- Job: one of two fore-and-aft members that join a spraying drone's arms, tank, legs and battery.
- Datum: y = 0 on the rail's line, rearward positive; z = 0 at mid-height.
- Arm forks on the outer face at y = -291 and 320. Each has four M6 bolts on 54 x 28 mm and two 8 mm dowels 54 mm apart, each placed to 0.07 mm, all turned 15.5°, rear end up, round a 28 mm cable opening. The bolts run on into cross beams inside.
- M5 threads underneath at y = -294, -230, -150, -120, 115, 288 and 352.
- M5 threads in the sides at (y, z) = (-47, 18), (-38, -15), (67, 15), (76, -18) and (226, ±18).
- Width available: 144 to 174 mm from the aircraft's centreline; the tank's side bosses are lowered past the inner limit.
- Load: each fork brings 340 N of lift and 152 N m along the rail; bending between forks reaches about 220 N m.
- Any fork must fit any rail. Wet with farm chemicals.
- 3,000 a year. For milling and boring, only a router takes this length.

Bending and a row of bolted faces both call for a closed, flat-sided section. I use 6061-T6 box, 60 x 25 x 3 mm, sawn to 699 mm and anodised. Its 6,690 mm³ modulus gives 33 MPa at 220 N m, and still under 40 MPa beside a 7 mm nut hole in the lower wall.

The fork bolts would crush a hollow section, so their holes are 9 mm, for spacer sleeves that span the full 25 mm. The dowels carry the 152 N m: over 54 mm that is 2.8 kN each. Their seats are 8.08 mm H7, bored on the router to 0.07 mm in position; gauges must prove that forks interchange. Rail and fork can each be 0.07 mm out between the dowels, 0.14 mm in all, and two round seats would give only 0.08 mm of play. So the rear seat of each pair is milled to a slot through both walls, 8.08 mm wide and 8.3 mm long, along the line of the dowels. With half the play of the round seat and half that of the slot, 0.04 and 0.15 mm, the pair takes up 0.19 mm; the 2.8 kN bears on the slot's long sides. The remaining holes are drilled in a jig.

All side holes go through both walls. One part therefore serves left and right. The 3 mm wall also gives the M5 rivet nuts their grip.

The model, in build123d:

```python
"""Side rail."""

from math import cos, radians, sin, tan
from build123d import *

RAIL_X, RAIL_W, RAIL_H, RAIL_WALL = 172, 25, 60, 3  # RAIL_X: the outer face
RAIL_Y = (-335, 364)
HINGE_Y = (-291, 320)
HINGE_OUT, HINGE_SKEW = 58, 15.5  # the skew lets the folded arms stack
RAIL_TOP = RAIL_H / 2
FORK_BOLTS = [(y, z) for y in (-27, 27) for z in (-14, 14)]
FORK_DOWELS, DOWEL_D = [(y, 0) for y in (-27, 27)], 8  # 152 N m of lift about the bolts puts 2.8 kN on each
SLEEVE_D = 9
WINDOW_D = 28
RIVET_NUT_D = 7
GUIDE_Y, GUIDE_BOLTS = 226, (-18, 18)
TANK_MOUNT_Y = (-120, 115)
WHIP_Y = -150
CLIP_AT = 240
CLIP_BOLTS = (-48, -82)
LEG_Y = (-262, 320)
LEG_SCREWS = (-32, 32)
SUB, BOTH = Mode.SUBTRACT, (1, -1)


def slope(angle):
    return tan(radians(angle))


def turned(point, angle):
    x, y = point
    return (x * cos(radians(angle)) - y * sin(radians(angle)), x * sin(radians(angle)) + y * cos(radians(angle)))


def rod(start, end, d, end_d=None):
    """A cylinder, or a cone, between two points."""
    way = Vector(end) - Vector(start)
    base = Plane(start, z_dir=way)
    return Solid.make_cone(d / 2, end_d / 2, way.length, base) if end_d else Solid.make_cylinder(d / 2, way.length, base)


def post(x, y, z0, z1, d, draft=0):
    """An upright cylinder that narrows from z0 to z1 by the draft."""
    return rod((x, y, z0), (x, y, z1), d, d - 2 * abs(z1 - z0) * slope(draft) if draft else None)


CORNERS = [(side, end) for end in (0, 1) for side in BOTH]  # front left, front right, rear left, rear right
CLIPS = [Pos(side * (RAIL_X + HINGE_OUT), HINGE_Y[end], 0) * Rot(HINGE_SKEW + 180 * end, 0, 0) * Pos(-side * HINGE_OUT, CLIP_AT, 0) * Rot(0, 0, 90 - 90 * side) for side, end in CORNERS]
PORTS = [turned(bolt, HINGE_SKEW) for bolt in FORK_BOLTS]
DOWEL_SEATS = [turned(dowel, HINGE_SKEW) for dowel in FORK_DOWELS]
RAIL_BOLTS = [*(tuple((clip * Pos(0, 0, z)).position)[1:] for clip in CLIPS[::2] for z in CLIP_BOLTS), *((GUIDE_Y, z) for z in GUIDE_BOLTS)]
LEG_NUTS = [y + step for y in LEG_Y for step in LEG_SCREWS]
RAIL_NUTS = [*LEG_NUTS, WHIP_Y, *TANK_MOUNT_Y]
DOWEL_SEAT = DOWEL_D + 0.08
DOWEL_SLOT = 8.3  # the rear seat's length: rail and fork can be 0.14 mm out between the dowels

with BuildPart() as rail:
    with BuildSketch(Plane.XZ.offset(-RAIL_Y[1])):
        Rectangle(RAIL_W, RAIL_H)
        Rectangle(RAIL_W - 2 * RAIL_WALL, RAIL_H - 2 * RAIL_WALL, mode=SUB)
    extrude(amount=RAIL_Y[1] - RAIL_Y[0])
    with BuildSketch(Plane.YZ):
        with Locations([(y, 0) for y in HINGE_Y]):
            Circle(WINDOW_D / 2)
            with Locations(PORTS):
                Circle(SLEEVE_D / 2)
            with Locations(DOWEL_SEATS[0]):
                Circle(DOWEL_SEAT / 2)
            with Locations(DOWEL_SEATS[1]):
                SlotOverall(DOWEL_SLOT, DOWEL_SEAT, rotation=HINGE_SKEW)
        with Locations(RAIL_BOLTS):
            Circle(RIVET_NUT_D / 2)
    extrude(amount=RAIL_W, both=True, mode=SUB)
    add([post(0, y, -RAIL_H, -RAIL_TOP + RAIL_WALL + 1, RIVET_NUT_D) for y in RAIL_NUTS], mode=SUB)

result = rail.part
```
